Two motors and a circuit board of a pool robot need a dry housing, open below for assembly and closed there by a flat-rimmed lid with a 3 mm gasket cord in its groove, 40,000 a year. From the upright pump shaft's axis and the height of the level drive shaft, the lid's joint is 48 mm below; both motors and the board mount 33 mm above, with screws at ±30, ±28 mm (pump), ±33, +98 and +121 mm (drive), and ±31, -53 and -121 mm (board). The 8 mm pump shaft leaves upward through an 8 x 19 x 7 mm seal, the 12 mm drive shaft leaves at one end through a 12 x 22 x 7 mm seal with its face at 143 mm, and a 16 mm cable socket sits on top at +63 mm. Above the drive shaft's height, the pump seal's face is at 56 mm and the socket's seat at 64 mm. The motors have round pilots, 26 mm (pump) and 17 mm (drive) across. The robot's upper frame is screwed on top at +28, -42 and -28, +42 mm, 61 mm above the drive shaft, and the feet of its guard bars stand round the impeller, 35.5 mm from the pump shaft's axis. Filters leave ±57 mm of width, end walls ±156 mm of length, and the water is up to 4 m deep.

Every opening in a submerged box is a possible leak, so the tub is one piece with a single joint, and that joint lies below, away from both shaft seals. Motors and board hang from bosses under the roof. Seal seats and motor mounts thus belong to the same moulding, and a ring round the pump seat centres that motor on its seal.

At 4 m the pressure is 0.04 MPa. The 96 mm high side wall, 3.5 mm thick, sees about ½ x 0.04 x (96/3.5)² = 15 MPa, which suits glass-filled polypropylene. It also resists chlorine and needs no coating, unlike an aluminium box, though it sheds heat less well.

The body is 90 x 270 mm. A flange 11 mm wide takes 18 screws, 40 mm apart along the sides, so the joint stays shut between them. The seals press in from outside against shoulders, and water pressure pushes them home. Injection moulding forms it all, with one slide for the drive seal's seat.

The model, in CadQuery:

```python
"""Motor tub. Open below; both motors and the board hang from its roof.

Z is up, from 136 mm below the drive shaft; Y runs from the pump shaft's axis toward the end where the drive shaft leaves."""

import math
import cadquery as cq

DRAFT = 0.7  # degrees
COVE = 1.5
ROOT = 0.8
GRIP = 0.03  # a side, on the seals' push fits; a shoulder backs each of them
PILOT = 3.1
BOSS = 8.4
SMALL_PILOT = 2.3
SMALL_BOSS = 6.4
PULLEY_Z = 136
CABLE_Y = 63
THROAT_R = 33
BOX_X, BOX_Y, BOX_Z, BOX_WALL = 45, 135, (88, 184), 3.5
BOX_FLANGE = 11
BOX_PLATE = 4
SCREW_LINE, SCREW_PITCH, END_SCREW_X = 6, 40, 30  # outside the wall
BOX_SCREWS = [(s * (BOX_X + SCREW_LINE), k * SCREW_PITCH) for s in (1, -1) for k in range(-3, 4)] + [(t * END_SCREW_X, s * (BOX_Y + SCREW_LINE)) for s in (1, -1) for t in (-1, 1)]
SEAT_Z = 169  # motors and board bear on bosses at this height
DRIVE_SCREWS = [(x, y) for x in (-33, 33) for y in (98, 121)]
PUMP_SCREWS = [(x, y) for x in (-30, 30) for y in (-28, 28)]
BOARD_Y = -87
BOARD_HOLES = [(x, BOARD_Y + y) for x in (-31, 31) for y in (-34, 34)]
DECK_SCREWS, DECK_SEAT_Z = [(28, -42), (-28, 42)], 197
TURRET_Z, SOCKET = 200, 16
DRIVE_SEAL = (12, 22, 7)
DRIVE_SEAL_Y = 143
PUMP_SHAFT, PUMP_SEAL, PUMP_SEAL_Z = 8, (8, 19, 7), 192
PUMP_PILOT, DRIVE_PILOT = 26, 17  # they centre the motors on their seals


def tan(degrees):
    return math.tan(math.radians(degrees))


def outline(inset):
    """The box's outline, moved inward by inset."""
    return cq.Sketch().rect(2 * (BOX_X - inset), 2 * (BOX_Y - inset)).vertices().fillet(12 - inset)


def pad(z0, z1, draft=DRAFT, inset=0):
    """The box's outline extruded from z0 to z1, narrowing by the draft."""
    height = z1 - z0
    top = outline(inset + height * tan(draft)).moved(cq.Location((0, 0, height)))
    return cq.Workplane("XY", origin=(0, 0, z0)).placeSketch(outline(inset), top).loft(ruled=True)


def box_body(inset=0):
    return pad(BOX_Z[0], BOX_Z[1] - inset, 0.6, inset).faces(">Z").edges().fillet(5 - inset)


def placed(solid, spots):
    return cq.Workplane("XY").pushPoints(spots).eachpoint(lambda loc: solid.moved(loc))


def pegs(spots, d, z0, z1, draft=DRAFT):
    """Round bosses or holes of diameter d at z0, narrowing to z1."""
    length = abs(z1 - z0)
    cone = cq.Solid.makeCone(d / 2, d / 2 - length * tan(draft), length, (0, 0, z0), (0, 0, z1 - z0))
    return placed(cone, spots)


def turned(profile, plane="XZ", origin=(0, 0, 0)):
    """The profile (radius, h) revolved about the plane's upright axis."""
    return cq.Workplane(plane, origin=origin).polyline(profile).close().revolve(360, (0, 0), (0, 1))


def pilots(spots, mouth, end, d=PILOT):
    """Cored pilot holes with a lead-in and draft."""
    way = math.copysign(0.5, end - mouth)
    hole = turned([(0, mouth), (d / 2 + 0.5, mouth), (d / 2, mouth + way), (d / 2 - abs(end - mouth) * tan(0.55), end), (0, end)])
    return placed(hole.val(), spots)


def rooted(body, solids, radius, spots, z, least=0):
    """Adds bosses, and rounds the inside corners at their roots: the circles round the spots at height z."""

    def at_root(edge):
        if edge.geomType() != "CIRCLE" or edge.radius() < least:
            return False
        centre = edge.arcCenter()
        return any((centre - cq.Vector(x, y, z)).Length < 0.01 for x, y in spots)

    return body.union(solids).edges().filter(at_root).fillet(radius)


def seal_seat(seal, face, depth, way_in):
    """The profile of a lip seal's seat and the bore behind it. The seal's rubber coat is 0.3 over its named size, and the water presses it on the shoulder."""
    _, outer, width = seal
    return [(0, face), (outer / 2 + 0.6, face), (outer / 2 - GRIP, face - 0.6), (outer / 2 - GRIP, face - width), (way_in / 2, face - width), (way_in / 2, face - depth), (0, face - depth)]


low, high = BOX_Z
turret, pump = [(0, CABLE_Y)], [(0, 0)]

# box and flange
tub = (
    box_body()
    .union(pad(low, low + BOX_PLATE, DRAFT, -BOX_FLANGE))
    .edges(cq.selectors.BoxSelector((-BOX_X - 3, -BOX_Y - 3, low + BOX_PLATE - 1), (BOX_X + 3, BOX_Y + 3, low + BOX_PLATE + 1), boundingbox=True))
    .fillet(COVE)
)

# cable turret and seal housings
tub = rooted(tub, pegs(turret, 36, high - 1, TURRET_Z, 1), COVE, turret, high)
tub = rooted(tub, pegs(pump, PUMP_SEAL[1] + 7, PUMP_SEAL_Z, high - 1, -DRAFT), COVE, pump, high)
housing_r, housing_length = (DRIVE_SEAL[1] + 7) / 2, DRIVE_SEAL_Y - (BOX_Y - 2)
housing = cq.Solid.makeCone(housing_r, housing_r + housing_length * tan(DRAFT), housing_length, (0, DRIVE_SEAL_Y, PULLEY_Z), (0, -1, 0))
tub = (
    tub.union(cq.Workplane(obj=housing))
    .edges(cq.selectors.BoxSelector((-16, BOX_Y - 1.5, PULLEY_Z - 16), (16, BOX_Y + 1, PULLEY_Z + 16), boundingbox=True))
    .fillet(COVE)
)

# screw bosses outside
tub = rooted(tub, pegs(BOX_SCREWS, BOSS - 0.4, low + 16, low + 1, -DRAFT), ROOT, BOX_SCREWS, low + BOX_PLATE)
tub = rooted(tub, pegs(DECK_SCREWS, BOSS, DECK_SEAT_Z, high - 1, -DRAFT), ROOT, DECK_SCREWS, high)

# cavity, cable socket, seal seats and pilot holes
tub = (
    tub.cut(box_body(BOX_WALL))
    .cut(pegs(turret, 29.4, high - BOX_WALL, TURRET_Z - BOX_WALL, 1))
    .cut(pegs(turret, SOCKET + 0.3, TURRET_Z, high, 1))
    .cut(turned(seal_seat(PUMP_SEAL, PUMP_SEAL_Z, 12, PUMP_SHAFT + 2)))
    .cut(turned(seal_seat(DRIVE_SEAL, DRIVE_SEAL_Y, 13, DRIVE_PILOT + 0.2), "XY", (0, 0, PULLEY_Z)))
    .cut(pilots(BOX_SCREWS, low, low + 16))
    .cut(pilots(DECK_SCREWS, DECK_SEAT_Z, high))
)

# pump's centring ring
roof, r = high - BOX_WALL, PUMP_PILOT / 2 + 0.1
ring = turned([(r - 0.05, roof + 1), (r + 0.02, SEAT_Z + 3.6), (r + 0.6, SEAT_Z + 3), (r + 2.3, SEAT_Z + 3), (r + 2.5, roof + 1)])
tub = rooted(tub, ring, ROOT, pump, roof, least=PUMP_PILOT / 2)

tub = tub.union(turned([(THROAT_R - 0.3, high - 1), (THROAT_R + 2.2, high - 1), (THROAT_R + 2.1, high + 2), (THROAT_R + 1.6, high + 2.5), (THROAT_R - 0.2, high + 2.5)]))  # backs the frame's guard bars round the impeller

# motor and board bosses
tub = rooted(tub, pegs(DRIVE_SCREWS + PUMP_SCREWS, BOSS, SEAT_Z, roof + 1, -DRAFT), ROOT, DRIVE_SCREWS + PUMP_SCREWS, roof)
tub = rooted(tub, pegs(BOARD_HOLES, SMALL_BOSS, SEAT_Z, roof + 1, -DRAFT), ROOT, BOARD_HOLES, roof)
tub = tub.cut(pilots(DRIVE_SCREWS + PUMP_SCREWS, SEAT_Z, roof)).cut(pilots(BOARD_HOLES, SEAT_Z, roof, SMALL_PILOT))

result = tub
```
